- Closes the open end of a hollow axle round its cable, against dust and splashes (IP54).
- Axle bore: 11 mm, open at the end face. It ends 14.3 mm in, at a floor with a 7 mm hole for the cable.
- The last 2 mm before that floor are widened to 12.6 mm.
- A side exit for the cable cuts the outer 6 mm of the bore, so sealing has to happen deeper than that.
- Cable: 5 mm, round, smooth sleeve. It is anchored elsewhere and puts no pull on this part.
- Pushed in by hand from the open end, over the cable; must not creep out.
- 0 to 80 °C; 30,000 a year.

Between cable and bore there is a ring 3 mm thick to fill. I mould a silicone bung with a 4.5 mm hole and two ribs 12 mm across. At a rib the rubber is 3.75 mm thick when free, so it is squeezed by 20%. The body between is 10.8 mm. On the cable it swells to about the bore's 11 mm, so most of the push-in force comes from the ribs and the barb.

Length is 6.5 mm, so the bung ends 7.8 mm from the axle's face, 1.8 mm deeper than the side exit. Its inner end carries a barb of 12.4 mm, 1.8 mm long, that opens into the widened part. The barb slopes on the way in and is square on the way out.

The mould parts at an end face, because a flash line across the ribs would be a leak path.

The part in CadQuery (millimetres):

```python
"""Cable seal. z = 0 is its outer end, 7.8 mm inside the axle's end face; z runs inward, to the barb."""

import cadquery as cq

SEAL_L, SEAL_D, SEAL_RIB_D, SEAL_BORE = 6.5, 10.8, 12, 4.5  # squeezed 20% between cable and bore
BARB_D, BARB_L = 12.4, 1.8

r, rib, bore = SEAL_D / 2, SEAL_RIB_D / 2, SEAL_BORE / 2
ribs = [p for z in (0.18 * SEAL_L, 0.5 * SEAL_L) for p in ((r, z - 0.9), (rib, z - 0.2), (rib, z + 0.2), (r, z + 0.9))]
barb = [(r, SEAL_L - BARB_L), (BARB_D / 2, SEAL_L - BARB_L), (BARB_D / 2, SEAL_L - BARB_L + 0.5), (r, SEAL_L)]
seal = (
    cq.Workplane("XZ")
    .polyline([(bore, 0), (r, 0), *ribs, *barb, (bore, SEAL_L)])
    .close()
    .revolve(360, (0, 0, 0), (0, 1, 0))
)

result = seal
```
